- The fixed half of a small brushless outrunner: it holds the bearings and stator, and bolts the motor to a drone's arm.
- Datum: mounting face, z towards the propeller, mm.
- Mounting: four M2 screws on a 9 mm circle, reaching 2.5 deep, on a pad of 13.4 diameter.
- Bearings: two of 2 × 5 × 2.5, one at each end.
- Stator: bore 6.4 with a flat 3.0 from the axis, from z 3.8 to 7.9, bonded on. Its coils reach down to z 2.85.
- Three 1.3 mm wires must leave between base and rotor. The rotor's rim is 18 across and starts at z 3.4.
- Loads: 4 N axial thrust towards the mounting face and 0.03 N m, at up to 54,000 rpm.
- 20,000 a year.

At 54,000 rpm the two bearings and the stator must share one axis, so I turn both bearing seats and the stator's seat in one chucking. The tools come from the tube's end, and a back-boring bar reaches through the 4.2 mm bore to cut the seat at the mounting face. 6061-T6 machines cleanly, takes threads and carries the stator's heat out to the air.

The flange is 12.6 mm across and 2.6 mm thick. That gives the screws their full thread and stays 0.25 mm below the coils. The tube is 6.36 mm outside, which leaves 0.02 mm all round for the bond, and a 6.8 mm shoulder sets the stator's height. The bearing seats are 4.99 mm for a light press. Between them the bore steps to 4.2 mm, so each outer ring has a stop, and the thrust passes through it into the flange.

Four scallops between the screw lobes let the wires out and save mass. A milled flat on the tube clocks the stator, so that its leads meet a scallop.

The part in CadQuery (millimetres):

```python
"""Motor base."""

import cadquery as cq

M2 = 2
MOTOR_PCD = 9
BASE_D, BASE_T, BASE_EDGE, SHOULDER_D, TUBE_D, LEAD_IN = 12.6, 2.6, 0.3, 6.8, 6.4, 0.2
SCALLOP_D, SCALLOP_AT = 8, 8.4  # between the four lobes of the base
BEARING_D = 5
BEARING_W = 2.5
BEARING_STOP_D = 4.2
STATOR_Z = 3.8
SHEET_T = 0.2
SHEETS = 20
SHEET_PITCH = SHEET_T + 0.005
FLAT_AT, FLAT_TURN = 3, 45  # a flat in the stator's bore, matched on the tube, turns the leads to a scallop
TUBE_TOP = STATOR_Z + SHEETS * SHEET_PITCH
BOND_GAP, BEARING_SEAT = 0.02, BEARING_D - 0.01


def turned(profile):
    """A body of revolution about z through (diameter, z)."""
    return cq.Workplane("XZ").polyline([(d / 2, z) for d, z in profile]).close().revolve(360, (0, 0), (0, 1))


seat, mouth = TUBE_D - 2 * BOND_GAP, BEARING_SEAT + 2 * LEAD_IN
base = turned([(mouth, 0), (BASE_D - 2 * BASE_EDGE, 0), (BASE_D, BASE_EDGE), (BASE_D, BASE_T), (SHOULDER_D, BASE_T), (SHOULDER_D, STATOR_Z),
               (seat, STATOR_Z), (seat, TUBE_TOP - LEAD_IN), (seat - 2 * LEAD_IN, TUBE_TOP), (mouth, TUBE_TOP),
               (BEARING_SEAT, TUBE_TOP - LEAD_IN), (BEARING_SEAT, TUBE_TOP - BEARING_W), (BEARING_STOP_D, TUBE_TOP - BEARING_W),
               (BEARING_STOP_D, BEARING_W), (BEARING_SEAT, BEARING_W), (BEARING_SEAT, LEAD_IN)])

screws = cq.Workplane("XY").polarArray(MOTOR_PCD / 2, 0, 360, 4).circle(M2 / 2).extrude(TUBE_TOP)
scallops = cq.Workplane("XY").polarArray(SCALLOP_AT, 45, 360, 4).circle(SCALLOP_D / 2).extrude(TUBE_TOP)
flat = (
    cq.Workplane("XY", origin=(0, 0, STATOR_Z))
    .transformed(rotate=(0, 0, FLAT_TURN))
    .center(FLAT_AT - BOND_GAP, 0)
    .rect(1, TUBE_D, centered=(False, True))
    .extrude(TUBE_TOP)
)

result = base.cut(screws).cut(scallops).cut(flat)
```
